Design the hand lever that shuts the arm lock of a spraying drone. Seen along the arm, in mm from its axis:
- It turns on a fixed 16 mm pin, 25 mm long, at (24, 55), and opens by up to 210 degrees.
- Two 2 mm links run beside it, their inner faces 7.9 mm from its middle plane. They arch over the pivot from a 6 mm pin at (-22, 61) to a 6 mm pin in the lever, which stands at (44, 48) when shut. They pull with 2.5 kN.
- When shut, it must stop against the joint's round flanges, 42 mm in radius.
- A 5 mm safety pin enters it at (68, 42). The pivot is an eccentric with a throw of 1.2 mm. An M8 eye at the links' far end sets their pull in half turns, 0.625 mm each, and the eccentric trims between them, by up to 0.31 mm along the links either way.
- A sensor at (36.3, 28.3) looks for a magnet, 4 x 2 mm, from one side on two of the arms and from the other side on the other two.
- Gloved hands; spray and dust. 2,000 a year.

The line between the link pins passes 3 mm from the pivot, on the far side of dead centre. The pull itself therefore holds the lever shut, with 2.5 kN x 3 mm = 7.5 N m, and a toe that rests on the flanges takes it up.

I mill the lever from 7075-T6 plate. The body is 15.6 mm thick, which leaves 0.1 mm to each link. On the 6 mm pin the pull presses with 2,500 / (6 x 15.6) = 27 MPa. Round the pivot, a 20 mm boss widens the lever to 24.6 mm, so that it sits square on nearly the whole pin; the links arch clear of it.

The handle ends about 86 mm from the pivot. The safety pin's hole is 6.5 mm, because the lever shifts when its pivot is adjusted. A trim of 0.31 mm moves the hole by about 0.5 mm, and the pin has (6.5 - 5) / 2 = 0.75 mm of play all round. That does not cover the eccentric's full throw: turned more than about 25 degrees from the place given, it can keep the pin out, and the eye must then be reset by half a turn. The toe has a magnet pocket on each face, so one lever serves left and right arms.

The model, in CadQuery:

```python
"""Lock lever."""

import math
import cadquery as cq

FLANGE_R = 42
LEVER_PIVOT = (24, 55)
CRANK_PIN = (44, 48)
JAW_W = 24.6
LEVER_W = 15.6
HANDLE, TOE_ANGLE = [(68, 42), (98, 24)], 38
MAGNET_D = 4
MAGNET_T = 2
ECCENTRIC_D = 16
SAFETY_AT = HANDLE[0]


def polar(radius, degrees):
    return radius * math.cos(math.radians(degrees)), radius * math.sin(math.radians(degrees))


def corners(plate):
    """The upright edges at which an outline has a kink."""
    outline = plate.faces(">Z").edges().vals()

    def kinked(edge):
        top = max(edge.startPoint(), edge.endPoint(), key=lambda p: p.z)
        headings = [e.tangentAt(t) for e in outline for t in (0, 1) if (e.positionAt(t) - top).Length < 1e-4]
        return headings[0].cross(headings[-1]).Length > 0.05

    return plate.edges("|Z").filter(kinked)


TOE = polar(FLANGE_R + 4, TOE_ANGLE)


def bar(a, b, width):
    angle = math.degrees(math.atan2(b[1] - a[1], b[0] - a[0]))
    return (
        cq.Workplane("XY", origin=((a[0] + b[0]) / 2, (a[1] + b[1]) / 2, -LEVER_W / 2))
        .slot2D(math.dist(a, b) + width, width, angle)
        .extrude(LEVER_W)
    )


def make_lock_lever():
    """Shut, the links' line lies 3 past dead centre and its toe on the flanges. The magnet goes into the toe's pocket that faces the sensor."""
    pivot = cq.Workplane("XY", origin=(*LEVER_PIVOT, 0))
    plate = (
        bar(LEVER_PIVOT, CRANK_PIN, 16)
        .union(bar(CRANK_PIN, HANDLE[0], 12))
        .union(bar(*HANDLE, 12))
        .union(bar(CRANK_PIN, TOE, 8))
        .union(pivot.cylinder(LEVER_W, 12))
    )
    lever = corners(plate).fillet(3.2).union(pivot.cylinder(JAW_W, 10))

    jaw_side = cq.Workplane("XY", origin=(0, 0, JAW_W / 2))
    for place, d in ((LEVER_PIVOT, ECCENTRIC_D), (CRANK_PIN, 6), (SAFETY_AT, SAFETY_HOLE)):
        lever = lever.cut(jaw_side.pushPoints([place]).circle(d / 2).extrude(-JAW_W))

    pocket = (
        cq.Workplane("XY", origin=(*TOE, LEVER_W / 2))
        .circle((MAGNET_D + 0.1) / 2)
        .extrude(-MAGNET_T)
    )
    return lever.cut(pocket).cut(pocket.mirror("XY"))


SAFETY_HOLE = 6.5  # the eccentric moves the lever

result = make_lock_lever()
```
